The rear of a poolside mains supply closes the box, stands on the ground, and holds everything that gets hot or plugs in. 15,000 a year.

u from the centre line (front view), v up from the ground, d behind the front rim.

- Box: rear edge at d 94.5, u ±116, v 23 to 113, walls 2.5, with a 1.5 sponge gasket. Its screw columns end at d 53.5, at (±104, 48), (±40, 100.2), for 3.5 × 13 screws from behind.
- Converter: 101.6 × 50.8, centred at (0, 63), sheds 9 W through its base, which must touch the heat sink.
- Heat sink: 130 × 66, outside at d 98, bedded on the back in silicone, with M3 screws at u ±58.3, v 39 and 87. Its earth lug, at (−58.3, 68.5), must bear on metal only.
- Socket M20 at (82, 66); mains gland M12 at (−78, 72). Clamp the 6 mm cord at u −78, v 52, d 80, against the mains cover, which carries the front jaw and seats at d 75 with 2.9 × 13 screws at u −85.5 and −70.5, v 52.
- Strap slot 14.4 × 2.7 at u 0, d 96.75, above v 116; 20 N.
- IP54, flame-retardant.

Heat decides the layout. Plastic between converter and sink would trap the 9 W, so the 2.5 mm plate has a window just larger than the converter, whose base then sits directly on the sink. The sink overlaps the window on all sides and, bedded in silicone round it, closes it from outside. A second opening, 9.6 × 16 mm, lets the earth lug's toothed washer bite through the sink's anodising; the silicone goes round it and the sink's screw holes too.

PC-ABS V0 suits mains parts, and moulding combines the rest in one piece. A tongue 4 mm high stands just inside the box's wall, so rain that passes the skirt still has to get round it and the gasket.

Four hollow columns, 42 mm long, reach forward to the box's columns. The 13 mm screws sit deep inside them, so short screws do the work of long ones.

Two posts and a narrow rib form the rear jaw of the cord's clamp, which keeps a pull off the terminals. The rim forms the rear feet, and a hook on top, with a 14 × 2.5 mm neck, holds the strap.

The model, in build123d:

```python
"""Supply back. u and v are the brief's, and w = -d. The frame is drawn as at the front, then mirrored to the rear."""

from functools import cache
from math import copysign, hypot
from build123d import *

WALL = 2.5
ARCH_TOP = 116
FRAME = [(-111, 0, 3), (-83, 0, 3), (-80, 10, 10), (-36, 55, 78), (36, 55, 78), (80, 10, 10), (83, 0, 3), (111, 0, 3), (111, 18, 10), (122, 47, 42), (105, 82, 48), (52, ARCH_TOP, 140), (-52, ARCH_TOP, 140), (-105, 82, 48), (-122, 47, 42), (-111, 18, 10)]
CASE = [(0, 23, 500), (110.6, 25, 8), (119.1, 47.1, 39), (102.9, 80.2, 45), (51.2, 113.3, 137), (-51.2, 113.3, 137), (-102.9, 80.2, 45), (-119.1, 47.1, 39), (-110.6, 25, 8)]
PANEL_W, CASE_W, DEPTH = -6, (-8.5, -95.5), 104
CONVERTER_V = 63
CONVERTER = (101.6, 50.8, 3)
CASE_SCREWS = [(-104, 48), (104, 48), (-40, 100.2), (40, 100.2)]
SOCKET_AT = (82, 66)
CORD_AT = (-78, 72)
FINS = 13
FIN_PITCH = 10.6
SINK_L = 66
SINK_SCREWS = [(u, CONVERTER_V + v) for u in (-5.5 * FIN_PITCH, 5.5 * FIN_PITCH) for v in (-24, 24)]
EARTH_AT = (SINK_SCREWS[0][0], 68.5)
CORD_W, CORD_BITE, CLAMP_V = -80, 1.2, 52  # the mains cord's clamp
CORD_SCREWS = [(CORD_AT[0] + s * 7.5, CLAMP_V) for s in (-1, 1)]
LEAD_D = 6
PILOT = {2.9: 2.3, 3.5: 2.75, 3.9: 3.05}
CUT = Mode.SUBTRACT


def sketch(corners, at=Plane.XY, grow=0.0):
    """A face through corners (u, v) or (u, v, radius), grown outward by grow."""
    points = [Vector(c[0], c[1]) for c in corners]
    hand = copysign(1, sum(a.cross(b).Z for a, b in zip(points, points[1:] + points[:1])))
    stops = []
    for k, corner in enumerate(corners):
        into, out = (points[k] - points[k - 1]).normalized(), (points[(k + 1) % len(points)] - points[k]).normalized()
        turn, normal = into.cross(out).Z / (1 + into.dot(out)), Vector((into + out).Y, -(into + out).X) * hand
        tip = points[k] + normal * (grow / (1 + into.dot(out)))
        radius = corner[2] if len(corner) > 2 else 0
        if radius:
            radius = max(radius + grow * copysign(1, turn * hand), 0.3)
            stops.append((tip - into * (radius * abs(turn)), tip + (out - into).normalized() * (radius * (hypot(1, turn) - 1)), tip + out * (radius * abs(turn))))
        else:
            stops.append((tip,))
    edges = []
    for here, there in zip(stops, stops[1:] + stops[:1]):
        if len(here) == 3:
            edges.append(Edge.make_three_point_arc(*here))
        if (there[0] - here[-1]).length > 1e-6:
            edges.append(Edge.make_line(here[-1], there[0]))
    return Face(Wire(edges)).moved(at.location)


def rect(u0, u1, v0, v1, radius=0):
    return [(u0, v0, radius), (u1, v0, radius), (u1, v1, radius), (u0, v1, radius)]


def around(u, v, wide, high, radius=0):
    return rect(u - wide / 2, u + wide / 2, v - high / 2, v + high / 2, radius)


def section(profile, at=Plane.XY):
    """The half section (r, z) of a round feature about the normal of at, and that axis."""
    return sketch(profile, Plane(origin=at.origin, x_dir=at.x_dir, z_dir=-at.y_dir)), Axis(at.origin, at.z_dir)


def pad(corners, w0, w1, grow0=0.0, grow1=0.0, at=Plane.XY, mode=Mode.ADD):
    """Extrudes corners from w0 to w1; the two growths give it its draft."""
    if grow0 == grow1:
        return extrude(sketch(corners, at.offset(w0), grow0), w1 - w0, dir=at.z_dir, mode=mode)
    return loft([sketch(corners, at.offset(w0), grow0), sketch(corners, at.offset(w1), grow1)], ruled=True, mode=mode)


def boss(places, w0, w1, d0, d1=None, at=Plane.XY, mode=Mode.ADD):
    """A round boss or hole at each place, from d0 across at w0 to d1 at w1."""
    steps = [section([(0, w0), (d0 / 2, w0), ((d1 or d0) / 2, w1), (0, w1)], Plane(at.from_local_coords(place), at.x_dir, at.z_dir)) for place in places]
    return add([Solid.revolve(face, 360, axis) for face, axis in steps], mode=mode)


def pilots(places, mouth, floor, size, at=Plane.XY):
    """Cored holes for thread-forming screws; they narrow from mouth to floor."""
    taper = abs(floor - mouth) / 100
    return boss(places, mouth, floor, PILOT[size] + taper, PILOT[size] - taper, at, CUT)


def strap_hook():
    """On top of a frame whose plate's back lies at w = CASE_W[0]."""
    w, top = CASE_W[0], ARCH_TOP
    pad(rect(-7, 7, top - 1, top + 5.6, 1), w, w + 2.5)
    pad(rect(-9, 9, top + 3.3, top + 5.8, 1.2), w, w + 7, 0, -0.1)


@cache
def arch_frame():
    """The black arch with its rim in front and its skirt behind."""
    w = CASE_W[0]
    with BuildPart() as skirt:
        pad(FRAME, w - 12, w, -0.3, 0)
        pad(FRAME, w - 12, w, -2.3, -2.5, mode=CUT)
        pad(CASE, w - 13, w, 0.5, 0.15, mode=CUT)
    with BuildPart() as frame:
        pad(FRAME, w, 0, 0, -0.3)
        pad(FRAME, PANEL_W, 0, -3.8, -3.4, mode=CUT)
        add(skirt.part)
        strap_hook()
    return frame.part


MIDDLE = Plane.XY.offset(-DEPTH / 2)


@cache
def back_wells():
    with BuildPart() as wells:
        boss(CASE_SCREWS, CASE_W[1] - WALL - 1, CASE_W[0] - 45 - WALL, 8.4, 7.3)
    return wells.part


@cache
def make_supply_back():
    w = CASE_W[1]
    with BuildPart() as back:
        add(arch_frame().mirror(MIDDLE))
        pad(CASE, w - WALL, w)
        pad(CASE, w, w + 4, -WALL - 0.25, -WALL - 0.4)  # the tongue that keeps rain out
        pad(CASE, w, w + 4, -WALL - 1.8, -WALL - 1.7, mode=CUT)
        boss(CASE_SCREWS, w, CASE_W[0] - 45, 12.2, 11.1)
        add(back_wells(), mode=CUT)
        boss(CASE_SCREWS, CASE_W[0] - 48, CASE_W[0] - 45, 3.9, mode=CUT)
        pad(around(0, CONVERTER_V, FINS * FIN_PITCH - 6, SINK_L + 1), -DEPTH - 1, w - WALL, 0.1, 0, mode=CUT)  # a flat seat for the heat sink
        pad(around(0, CONVERTER_V, *CONVERTER[:2], 1), w - WALL, w, 0.5, 0.5, mode=CUT)
        boss(SINK_SCREWS, w - WALL, w, 3.4, mode=CUT)
        pad(around(EARTH_AT[0], EARTH_AT[1] + 3, 9.6, 16, 4.7), w - WALL, w, mode=CUT)  # the earth lug bears on metal only
        boss(CORD_SCREWS, w, CORD_W + 5, 6.5, 6.1)
        pad(around(CORD_AT[0], CLAMP_V, 11, 1.5), w, CORD_W - LEAD_D / 2 + CORD_BITE / 2, 0.15, 0)  # the clamp's rear jaw
        pilots(CORD_SCREWS, CORD_W + 5, w - 0.7, 2.9)
        boss([SOCKET_AT], w - WALL, w, 20.2, mode=CUT)
        boss([CORD_AT], w - WALL, w, 12.2, mode=CUT)
    return back.part


result = make_supply_back()
```
